One drum design must serve two machines on the lander; four a year. The winch lowers a seismometer on 950 mm of 3 mm electric tether, pulling 200 N. The reel holds 1,000 m of 0.8 mm balloon line, laid 0.83 mm a turn.

Measure from the drum's middle. Cheeks stand 60 mm away on each side and hold 20 × 32 × 7 mm ball bearings from 60 to 67 mm. The mounting face is 75 mm from the axis. At one end a 12 mm gearmotor shaft with a 5 mm cross hole at 52 mm drives with up to 22 N m.

At the other end the winch's tether must leave along the axis, into a slip-ring rotor 7.9 mm in diameter, whose tip lies 54 mm from the middle. There the reel has a gear with a knurled 8.1 mm shank, 20 mm long, to be pressed in.

The balloon line sets the size. On a 60 mm core 80 mm wide, 96 turns a layer and 38 layers hold about 1,036 m and reach 121 mm. Flanges of 130 mm keep the last layer in and still clear the mounting face by 10 mm.

One 8 mm bore in the idle end serves both machines: it takes the slip-ring rotor in the winch and the gear's shank in the reel. A 4 mm cross hole 33 mm from the middle leads the tether into it, where eleven turns of 3 mm end. A 4 mm hole in a flange anchors the thin line.

The motor end is reamed to 12 mm. A 5 mm pin through the 36 mm hub carries 22 / 0.012 = 1.8 kN at each side of the shaft.

It is turned from 6061-T6 bar, with both bearing seats on one axis.

The part in CadQuery (millimetres):

```python
"""Drum."""

import cadquery as cq

LEAD = 0.5  # lead-in chamfer of bores, spigots and shaft ends
SMALL_PIN = 5

DRUM_D = 60
DRUM_W = 80
DRUM_FLANGE = 130
DRUM_FLANGE_T = 6
DRUM_HUB = 36
BEARING_ID = 20
BEARING_W = 7
BEARING_RING = 23.8
CHEEK_Y = 60
WINCH_SHAFT = 12
DRUM_PIN_Z = 52
TETHER_D = 3
TETHER_TURNS = 11
TETHER_BORE = 8
TETHER_END = TETHER_TURNS * TETHER_D  # from the drum's middle to where the tether dives into it
DRUM_END = [(DRUM_FLANGE / 2, DRUM_W / 2 + DRUM_FLANGE_T - 1), (DRUM_FLANGE / 2 - 1, DRUM_W / 2 + DRUM_FLANGE_T), (DRUM_HUB / 2, DRUM_W / 2 + DRUM_FLANGE_T),
            (DRUM_HUB / 2, CHEEK_Y - 2), (BEARING_RING / 2, CHEEK_Y - 2), (BEARING_RING / 2, CHEEK_Y), (BEARING_ID / 2 + 0.005, CHEEK_Y),
            (BEARING_ID / 2 + 0.005, CHEEK_Y + BEARING_W), (BEARING_ID / 2 - LEAD, CHEEK_Y + BEARING_W + LEAD)]

# half section from the axis out to the groove and up to the other end
upper = [(DRUM_D / 2, DRUM_W / 2), (DRUM_FLANGE / 2, DRUM_W / 2), *DRUM_END, (0, DRUM_END[-1][1])]
lower = [(r, -z) for r, z in reversed(upper)]
drum = cq.Workplane("XZ").polyline(lower + upper).close().revolve(360, (0, 0), (0, 1))

# winch shaft bore
drum = drum.faces(">Z").workplane(origin=(0, 0, 0)).hole(WINCH_SHAFT, 28)
drum = drum.faces(">Z").edges(cq.selectors.RadiusNthSelector(0)).chamfer(LEAD)

# cross pin through the hub
drum = drum.cut(cq.Workplane("YZ", origin=(0, 0, DRUM_PIN_Z)).circle(SMALL_PIN / 2).extrude(DRUM_HUB, both=True))

# hole through the lower flange
drum = drum.cut(
    cq.Workplane("XY", origin=(DRUM_D / 2 + 4, 0, -DRUM_W / 2 - DRUM_FLANGE_T)).circle(4 / 2).extrude(DRUM_FLANGE_T)
)

# tether bore and the hole where the tether dives into it
drum = drum.faces("<Z").workplane(origin=(0, 0, 0)).hole(TETHER_BORE, DRUM_END[-1][1] - TETHER_END + 4)
drum = drum.cut(cq.Workplane("YZ", origin=(2, 0, -TETHER_END)).circle(4 / 2).extrude(DRUM_D / 2))

result = drum
```
